Behind the front skin of a cleaning robot this part ties a lower deck to the top plate, and carries the touch display and the computer. Take the deck's top face on the centre line as datum. The top plate's underside lies 384 mm above it. The display, 165 × 100 mm, is centred 288 mm up and faces forward; it has M4 threads at ±70 and ±38 mm from its centre, and its cable leaves from the middle of its back. The computer, 140 × 100 mm and 0.65 kg, is centred 113 mm up on the rear side, with threads at ±60 and ±40 mm. The front skin is screwed on from ahead at 60 mm to each side, 30 and 176 mm up. A camera's cable passes 363 mm up. The deck has M4 nuts, and the top plate 4.5 mm holes, at 45 mm to each side and 17 mm behind the display's back. One more M4 nut, 7.9 mm across, hangs under the top plate on the centre line, 15 mm behind the display's back. Fingers press the display with up to 50 N. Number a year: 2,000.

Display and computer want a flat face between them, so the post is a single wide web with a flange turned back at top and bottom. It is 168 mm wide, just over the display's width, in 1.9 mm steel, cut by laser, bent twice and coated.

The web has no side flanges, so I check it for a finger's push at display height. The moment is 50 × 288 × 96 / 384 = 3,600 N mm. Beside the 60 mm hole for the display's cable 108 mm of sheet remain, with a section modulus of 65 mm³: 55 MPa, well within the steel. The bare web would give by about 1.6 mm, and the display and computer screwed to it stiffen it.

Clinch nuts take the skin's screws and those of the top plate, since nobody can hold a nut there once the robot is closed. A 22 mm hole passes the camera's cable, and a 9 mm hole in the top flange clears the nut that hangs under the top plate.

The model, in FreeCAD:

```python
"""Front post. Heights count from the floor: the deck's top face, the brief's datum, lies at z = 251.9.
y points ahead, and the display's back lies at y = 520."""

import FreeCAD as App
import Part
from FreeCAD import Vector

SIDES = (1, -1)  # right, left
FAR = 900
EYE_Z = 615
SHEET = 1.9
CLINCH = {4: 5.4, 5: 6.4}  # the hole that a self-clinching nut of each thread takes
PLATE_Z = 638
ROOF_Z = 250
FRONT_Y = 520
ROOF_TOP = ROOF_Z + SHEET


def paired(*points):
    """Each point and its twin on the left side."""
    return [(side * p[0], *p[1:]) for p in points for side in SIDES]


POST_FEET = POST_HEADS = paired((45, 503))
FRONT_WELLS = paired((60, 428), (60, 282))
FASCIA_SCREWS = [*paired((186, 412)), (0, 505)]
DISPLAY_Z = 540
COMPUTER_Z = 365
DISPLAY_SCREWS, COMPUTER_SCREWS = paired((70, DISPLAY_Z - 38), (70, DISPLAY_Z + 38)), paired((60, COMPUTER_Z - 40), (60, COMPUTER_Z + 40))


def spot(axis, u, v, w):
    """A point from its place (u, v) across an axis and w along it."""
    return Vector(*{"X": (w, u, v), "Y": (u, w, v), "Z": (u, v, w)}[axis])


def holes(shape, axis, points, d, start=-FAR, end=FAR):
    way = spot(axis, 0, 0, 1)
    return shape.cut([Part.makeCylinder(d / 2, end - start, spot(axis, p[0], p[1], start), way) for p in points])


def block(back, front, bottom, top, radius):
    """A block across the post, with its two front edges along X rounded."""
    box = Part.makeBox(168, front - back, top - bottom, Vector(-84, back, bottom))
    edges = [e for e in box.Edges if abs(e.CenterOfMass.x) < 1e-6 and abs(e.CenterOfMass.y - front) < 1e-6]
    return box.makeFillet(radius, edges)


# Bent sheet; inside radii are one thickness.
outside = block(494, FRONT_Y, ROOF_TOP, PLATE_Z - SHEET, 2 * SHEET)
inside = block(484, FRONT_Y - SHEET, ROOF_TOP + SHEET, PLATE_Z - 2 * SHEET, SHEET)
post = outside.cut(inside)

post = holes(post, "Z", POST_FEET, 4.5, ROOF_Z, 300)
post = holes(post, "Z", POST_HEADS, CLINCH[4], 600, PLATE_Z)
post = holes(post, "Z", FASCIA_SCREWS[-1:], 9, 600, PLATE_Z)
for points, d in ((DISPLAY_SCREWS + COMPUTER_SCREWS, 4.5), (FRONT_WELLS, CLINCH[4]), ([(0, EYE_Z)], 22), ([(0, DISPLAY_Z)], 60)):
    post = holes(post, "Y", points, d)

result = post
Part.show(result)
```
